Back plate of a shock wave head, 100 a year. Depths run back from its front face, angles about its axis.

- Front: a water jacket, 250 mm across, clamps an earthed membrane on it with twelve M6 screws on a 222 circle, from 0 degrees. Six 8 mm ways at radius 116 (45, 75, 135, 165, 255, 315 degrees) meet the jacket's. All but the camera's, at 135, take M10 x 1 fittings behind.
- Coil block: 208 across, 24 deep, leads at radii 14.7 and 91.5, 225 degrees.
- Back, 50 deep: bracket with M8 screws at x 48 and 92, y ±32, 6 mm dowels at x 70, y ±32; M5 for cover posts at (-70, 0), (0, ±80), earth at (-10, 48), socket at (-35.9, 15.1), (15.1, -35.9).
- Rim: a sensor band, 269 mm inside, on M4 at ±25 and 150 degrees, 18 deep; an ultrasound arm on M5 at -76, -87, -98, 37 deep.

The whole head weighs about 19 kg, wet.

It has to conduct, resist water and hold threads, so I turn it from 6061 bar, 268.8 mm across and 50 thick. It stays uncoated, since the membrane on its front face needs bare metal for its earth.

A recess of 208.1 mm, 24 deep, takes the coil block and leaves a 26 mm floor. The M8 threads are 15 deep and their drillings end at about 21, so none breaks through. A 56 mm hole in the middle and a 13 mm one at radius 91.5 pass the leads.

The ring outside the recess does the rest. The water ways lie midway between the clamp screws, so each seal is squeezed from both sides. The plate thus serves as the manifold, with fittings threaded 9 mm into its back. The M6 heads sink into 11 mm counterbores, 12 deep, clear of them.

CAD program (FreeCAD, mm):

```python
"""Head base. z = 0 is the head's focus: the front face lies at z = -276, the back at -326, and the depths named _AT count from the focus. It is the water's manifold too: O-rings seal its ways to the jacket's, and the fittings stand free on its back."""

import math
import FreeCAD as App
import Part
from FreeCAD import Vector

HEAD_D = 274
SOURCE_D = 180
BASE_AT = 300
SHELL_AT = 326
JACKET_WAIST_D = 250
CLAMP_AT = 276
CARRIER_D = 208
CLAMP_PCD = 222
COIL_TURNS = 24
COIL_PITCH = 3
COIL_GAP = 1.2
COIL_TURN = 225
PORT_R, PORT_ANGLES, PORT_WAY_D = 116, (75, 255, 315, 165, 45, 135), 8  # supply, return, fill, vent, probe and camera
PORT_THREAD = 9
CONNECTOR_PCD = 72
BRACKET_BOLTS = [(x, y) for x in (48, 92) for y in (-32, 32)]
BRACKET_DOWELS = [(70, -32), (70, 32)]
SHELL_POSTS = [(-70, 0), (0, -80), (0, 80)]
HEAD_EARTH = (-10, 48)
PROBE_HOLES = (-76, -87, -98)
BAND_SCREWS = (-25, 25, 150)
BAND_SCREW_AT = 294
PITCH = {3: 0.5, 4: 0.7, 5: 0.8, 6: 1, 8: 1.25, 10: 1.5, 12: 1.75, 16: 2}
CLEAR = {3: 3.4, 4: 4.5, 5: 5.5, 6: 6.6, 8: 9, 10: 11, 12: 13.5, 16: 17.5}
CORE = {3: 2.5, 4: 3.3, 5: 4.2, 6: 5, 8: 6.8, 10: 8.5, 12: 10.2, 16: 14}
POINT = 0.3  # height of a 118 degree drill point, in diameters
Z = Vector(0, 0, 1)


def sin(angle):
    return math.sin(math.radians(angle))


def cos(angle):
    return math.cos(math.radians(angle))


def polar(radius, angle):
    return radius * cos(angle), radius * sin(angle)


def ring_of(diameter, count, start=0):
    return [polar(diameter / 2, start + 360 * k / count) for k in range(count)]


def rod(points, way, d, length):
    """Cylinders that run that way from the points."""
    return [Part.makeCylinder(d / 2, length, p, way) for p in points]


def drill(body, points, way, d, depth, blind=False):
    """Holes from the points, that way; a blind one ends in the drill's point."""
    body = body.cut(rod([p - way * 0.5 for p in points], way, d, depth + (0.5 if blind else 1)))
    if blind:
        body = body.cut([Part.makeCone(d / 2, 0, POINT * d, p + way * depth, way) for p in points])
    return body


def tap(body, points, way, m, depth, spare=3):
    """Blind threads at their major diameter, drilled so many pitches deeper."""
    body = drill(body, points, way, CORE[m], depth + spare * PITCH[m], blind=True)
    return body.cut(rod([p - way * 0.5 for p in points], way, m, depth + 0.5))


def spin(profile):
    """A turned body about z from its (radius, z) profile."""
    points = [Vector(r, 0, z) for r, z in profile]
    face = Part.Face(Part.makePolygon(points + points[:1]))
    return face.revolve(Vector(0, 0, 0), Z, 360)


def level(points, z):
    return [Vector(x, y, z) for x, y in points]


def back(profile):
    return [(r, -depth) for r, depth in profile]


PORTS = [polar(PORT_R, a) for a in PORT_ANGLES]
WET_PORTS = PORTS[:5]
BASE_D, LEAD_WAY_D = HEAD_D - 5.2, 56
BASE = back([(CARRIER_D / 2 + 0.55, CLAMP_AT), (JACKET_WAIST_D / 2 + 2.5, CLAMP_AT), (JACKET_WAIST_D / 2 + 3, CLAMP_AT + 0.5), (JACKET_WAIST_D / 2 + 3, BASE_AT - 13), (BASE_D / 2 - 1, BASE_AT - 13), (BASE_D / 2, BASE_AT - 12), (BASE_D / 2, SHELL_AT - 1),
             (BASE_D / 2 - 1, SHELL_AT), (LEAD_WAY_D / 2 + 1, SHELL_AT), (LEAD_WAY_D / 2, SHELL_AT - 1), (LEAD_WAY_D / 2, BASE_AT), (CARRIER_D / 2 + 0.05, BASE_AT), (CARRIER_D / 2 + 0.05, CLAMP_AT + 0.5)])
CLAMP_SEAT, PROBE_AT, PORT_CORE = CLAMP_AT + 38, 313, 9
COIL_START = SOURCE_D / 2 - COIL_TURNS * COIL_PITCH - (COIL_PITCH - COIL_GAP)
COIL_LEADS = [(COIL_START - 1.5, 0), (SOURCE_D / 2 + 1.5, 0)]
CONNECTOR = polar(COIL_LEADS[0][0], COIL_TURN)
CONNECTOR_SCREWS = [(CONNECTOR[0] + x, CONNECTOR[1] + y) for x, y in ring_of(CONNECTOR_PCD, 2, COIL_TURN - 90)]

part = spin(BASE)
part = drill(part, level(ring_of(CLAMP_PCD, 12), -CLAMP_AT), -Z, CLEAR[6], SHELL_AT - CLAMP_AT)
part = part.cut(rod(level(ring_of(CLAMP_PCD, 12), -CLAMP_SEAT), -Z, 11, 20))
part = drill(part, level(PORTS, -CLAMP_AT), -Z, PORT_WAY_D, SHELL_AT - CLAMP_AT)
part = drill(part, level(WET_PORTS, -SHELL_AT), Z, PORT_CORE, PORT_THREAD + 3, blind=True)
part = part.cut(rod(level(WET_PORTS, -SHELL_AT), Z, 10, PORT_THREAD))
part = drill(part, level([polar(COIL_LEADS[1][0], COIL_TURN)], -BASE_AT), -Z, 13, SHELL_AT - BASE_AT)
part = tap(part, level(BRACKET_BOLTS, -SHELL_AT), Z, 8, 15)
part = drill(part, level(BRACKET_DOWELS, -SHELL_AT), Z, 6, 12, blind=True)
part = tap(part, level(SHELL_POSTS + [HEAD_EARTH] + CONNECTOR_SCREWS, -SHELL_AT), Z, 5, 12)
for angles, depth, m in ((BAND_SCREWS, BAND_SCREW_AT, 4), (PROBE_HOLES, PROBE_AT, 5)):  # for the band, and for the ultrasound arm
    for a in angles:
        part = tap(part, level([polar(BASE_D / 2, a)], -depth), Vector(*polar(-1, a), 0), m, 9)

result = part.removeSplitter()
Part.show(result)
```
